- Closes a spraying drone's electronics bay from below.
- Datum: the ground under the drone's middle; y forward, z up.
- Hangs from a metal deck, underside at z = 538: M4 at (±119.5, 222), M3 at (±119.5, 270).
- Camera bracket: pulled up against the tray at z = 532 by two M4 bolts from the deck at (±16, 368). Its plugs, up to 14 mm, pass at (0, 367.5).
- Downward radar: mounts at z = 467, with M3 screws at (±20, 290) and a 14 mm plug between them.
- Cover above: meets the tray along a sponge seam through (±49, 402), (±68, 379), (±135, 347), (±160, 320), at z = 548, 566, 554, 554.
- Leads and a flat antenna need room under the deck.
- To clear: the camera bracket's back at y = 358, the battery's front at y = 209, and the leg sockets' inner faces at x = ±126, as far forward as y = 270. The frame's rails end over the tray's rear corners, in rubber bungs that seal on it at about z = 553.
- Hosed daily; water that gets in must leave. 1,000 a year.

It carries a radar and is clamped between the deck and the camera's bracket, so I want something stiffer than a plain cover: glass-filled nylon, moulded with a 2.5 mm wall.

There are three depths. The chin stays shallow at z = 532, where the bracket sits, and its cheeks go down to about z = 503 on either side. Behind the chin a belly goes down to the radar's level, z = 467, and gives the leads and the antenna their room. Two 9 mm posts fill the 3.5 mm between the chin's floor and the deck, so the bracket's bolts clamp solid material and can't draw the floor in.

At the sides, 3 mm flanges lie flat under the deck and take its four screws. The front rim follows the seam, 1 mm under the cover's edge. That squeezes 1.5 mm sponge by a third, but by half on the two steep stretches, from x = ±49 to ±68. The belly's floor is flat and has four 5 mm drains, two toward each end. Holes for plugs and screws are formed in the mould. Each cheek has a panel sunk 1.2 mm, which leaves 1.3 mm of wall there.

The belly's drains can't empty the cheeks: each has a low corner beside the bracket, where water would stand up to 1.7 mm deep before it spilled into the belly. So each has a 5 mm drain of its own, right in that corner at (±71, 371).

The part in build123d (millimetres):

```python
"""Nose tray."""

import math
from functools import cache
from build123d import *

CUT, COMMON = Mode.SUBTRACT, Mode.INTERSECT
UP = (0, 0, 1)
BOTH = (1, -1)
RAIL_W = 25
RAIL_OUT = 163
RAIL_IN = RAIL_OUT - RAIL_W
BEAM_Z = 566
BEAM_H = 50
BEAM_FOOT = BEAM_Z - BEAM_H / 2
LEG_PLATE_T = 12
BEAM_L = 2 * (RAIL_IN - LEG_PLATE_T)
TRAY_WALL = 2.5
COVER_ROUND = 5
TRAY_COVE = 0.9
NOSE_PLAN = [(49, 402), (68, 379), (135, 347), (160, 320), (160, 182)]
NOSE_SPLIT = [(49, 548), (68, 566), (135, 554), (200, 554)]
DECK_T, DECK_HALF = 3, BEAM_L / 2 - 1
DECK_Z = BEAM_FOOT - DECK_T
TRAY_SCREWS = [(119.5, 222), (119.5, 270)]
BRACKET_BOLT = (16, 368)
CHIN_Z = 532
BELLY_Z = 467
BRACKET_BACK = 358
RADAR_SCREW = 20
DOWN_RADAR_Y = 290
PLUG_WAY_D = 15
CHIN_WAY_Y = 367.5
DRAIN_D = 5
TRAY_DRAINS = [(70, 258), (52, 342)]
CHEEK_DRAIN = (71, 371)  # in the low corner of each cheek, which the belly's drains can't empty
SHUT_OFF = 5


def along(y):
    """Sketch plane with x and z as its axes, facing -y."""
    return Plane.XZ.offset(-y)


def outline(points, plane=Plane.XY):
    """A polygon; a third number rounds that corner."""
    if sum(a[0] * b[1] - b[0] * a[1] for a, b in zip(points, points[1:] + points[:1])) < 0:
        points = points[::-1]
    face = Face(Wire.make_polygon([p[:2] for p in points]))
    for x, y, radius in (p for p in points if len(p) == 3):
        face = face.fillet_2d(radius, [min(face.vertices(), key=lambda v: math.hypot(v.X - x, v.Y - y))])
    return plane.location * face


def doubled(half):
    """An outline from its right half."""
    return half + [(-p[0], *p[1:]) for p in half[::-1] if p[0]]


def pairs(points):
    return [(way * x, y) for x, y in points for way in BOTH]


def inset(points, by):
    """The polygon with every side moved inward."""
    sense = math.copysign(1, sum(a[0] * b[1] - b[0] * a[1] for a, b in zip(points, points[1:] + points[:1])))
    moved = []
    for a, b, c in zip(points[-1:] + points[:-1], points, points[1:] + points[:1]):
        m, n = (Vector(p[1] - q[1], q[0] - p[0]).normalized() * sense for p, q in ((a, b), (b, c)))
        step = (m + n) * (by / (1 + m.dot(n)))
        moved.append((b[0] + step.X, b[1] + step.Y))
    return moved


def drafted(points, z0, z1, draft, plane=Plane.XY):
    """A prism from z0 to z1 that narrows toward z1 by the draft angle."""
    far = inset(points, abs(z1 - z0) * math.tan(math.radians(draft)))
    return Solid.make_loft([outline(points, plane.offset(z0)).outer_wire(), outline(far, plane.offset(z1)).outer_wire()], ruled=True)


def oblong(x0, x1, y0, y1):
    return [(x0, y0), (x1, y0), (x1, y1), (x0, y1)]


def rod(d, start, end, end_d=None):
    """A cylinder, or a cone, between two points."""
    run = Vector(end) - Vector(start)
    plane = Plane(Vector(start), z_dir=run)
    return Solid.make_cone(d / 2, end_d / 2, run.length, plane) if end_d else Solid.make_cylinder(d / 2, run.length, plane)


def post(d, at, z0, z1, draft=0):
    """An upright round boss or hole that narrows toward z1 by the draft angle."""
    return rod(d, (*at, z0), (*at, z1), d - 2 * abs(z1 - z0) * math.tan(math.radians(draft)) if draft else None)


def slope(a, b):
    """Three points of the crosswise facet through two places (y, z)."""
    return (0, *a), (0, *b), (10, *a)


def faceted(solid, facets, inside, wall=0, mirrored=True):
    """What is left of the solid behind each facet (three points) and its twin, less a wall."""
    for corners in facets:
        for way in BOTH if mirrored else (1,):
            a, b, c = (Vector(way * x, y, z) for x, y, z in corners)
            normal = (b - a).cross(c - a).normalized()
            normal *= math.copysign(1, normal.dot(a - Vector(inside)))
            if way > 0 or abs(normal.X) > 1e-6:
                solid = (solid - rod(3000, a - normal * wall, a + normal * 1000)).solid()
    return solid


def rounded(core, radius):
    """The core grown on all sides, which rounds its edges."""
    with BuildPart() as grown:
        add(core)
        offset(amount=radius, kind=Kind.ARC)
    return grown.part.solid()


def pebble(solid, facets, inside, wall, radius=COVER_ROUND):
    """A faceted body with rounded edges, less a wall; the solid comes smaller by the radius."""
    return rounded(faceted(solid, facets, inside, radius), radius - wall)


def inside_corners(part, least=50):
    """The edges at which two faces meet in a hollow, and turn by that angle or more."""
    normals, corners = {}, ShapeList()
    for face in part.faces():
        for edge in face.edges():
            normal = face.normal_at(edge @ 0.5)
            other = normals.setdefault(edge, normal)
            if normal.get_angle(other) >= least and normal.cross(other).dot(edge % 0.5) < 0:
                corners.append(edge)
    return corners


TRAY_BACK = 284


def below_split(lift=0):
    """All that lies under the zigzag seam between the nose's cover and its tray."""
    return Solid.extrude(outline(doubled([(x, z + lift) for x, z in NOSE_SPLIT] + [(NOSE_SPLIT[-1][0], 400)]), along(100)), (0, 400, 0))


def tray_body(wall):
    """The black chin and the belly under the deck."""
    plan = doubled(NOSE_PLAN[:4] + [(NOSE_PLAN[3][0], TRAY_BACK)])
    chin = pebble(drafted(inset(plan, COVER_ROUND - 0.3), 580, 490, 0.8), [((68, 379, 502), (135, 347, 514), (160, 290, 523)), slope((300, 502), (400, 502))], (0, 330, 560), wall)
    belly = pebble(drafted(inset(doubled([(64, BRACKET_BACK - 0.5), (114, 318), (114, 211)]), COVER_ROUND), 578, BELLY_Z + COVER_ROUND, 1), [slope((212, 500), (250, BELLY_Z)), ((114, 250, 490), (114, 300, 490), (98, 300, BELLY_Z))], (0, 290, 540), wall)
    with BuildPart() as tray:
        add(chin)
        extrude(outline(inset(doubled([(49, CHIN_Z), (75, 490)]), -wall), along(BRACKET_BACK - 2 - wall)), -60, mode=CUT)
        add(belly)
    return tray.part


def tray_mouth():
    """Room for the deck and the beam."""
    return drafted(oblong(-DECK_HALF - 1, DECK_HALF + 1, 200, TRAY_BACK + 5), DECK_Z, DECK_Z + 60, -SHUT_OFF)


@cache
def make_nose_tray():
    with BuildPart() as panel:  # the sunk panel on each cheek
        run = Vector(NOSE_PLAN[2]) - Vector(NOSE_PLAN[1])
        cheek = Plane(Plane((*NOSE_PLAN[1], NOSE_SPLIT[1][1]), x_dir=run, z_dir=run.cross(Vector(UP))).location * Rot(-0.8, 0, 0))
        extrude(outline([(8, -76), (12, -47), (56, -27), (66, -76)], cheek.offset(-2)), 3.1)
    with BuildPart() as tray:
        add(tray_body(0))
        for way in BOTH:
            add(drafted(oblong(*sorted((way * 108, way * DECK_HALF)), 215, TRAY_BACK + 1), DECK_Z, DECK_Z - 3, 1))
        add(tray_body(TRAY_WALL), mode=CUT)
        add(below_split(), mode=COMMON)
        add(tray_mouth(), mode=CUT)
        fillet(inside_corners(tray.part).filter_by_position(Axis.X, 1 - DECK_HALF, DECK_HALF - 1), TRAY_COVE)
        add([panel.part, panel.part.mirror(Plane.YZ)], mode=CUT)
        for at in pairs([BRACKET_BOLT]):
            add(post(9, at, CHIN_Z + 1, DECK_Z, 1))
            add(post(4.5, at, CHIN_Z, DECK_Z), mode=CUT)
        for screw, d in zip(TRAY_SCREWS, (4.5, 3.4)):
            add([post(d, at, DECK_Z - 3, DECK_Z) for at in pairs([screw])], mode=CUT)
        for x, d in ((RADAR_SCREW, 3.4), (-RADAR_SCREW, 3.4), (0, PLUG_WAY_D)):
            add(post(d, (x, DOWN_RADAR_Y), BELLY_Z, BELLY_Z + 3), mode=CUT)
        add(post(PLUG_WAY_D, (0, CHIN_WAY_Y), CHIN_Z, CHIN_Z + 3), mode=CUT)
        add([post(DRAIN_D, at, BELLY_Z, BELLY_Z + 3) for at in pairs(TRAY_DRAINS)], mode=CUT)
        add([post(DRAIN_D, at, 500, 510) for at in pairs([CHEEK_DRAIN])], mode=CUT)  # through the sloping floor and its rounded edge
    return tray.part


result = make_nose_tray()
```
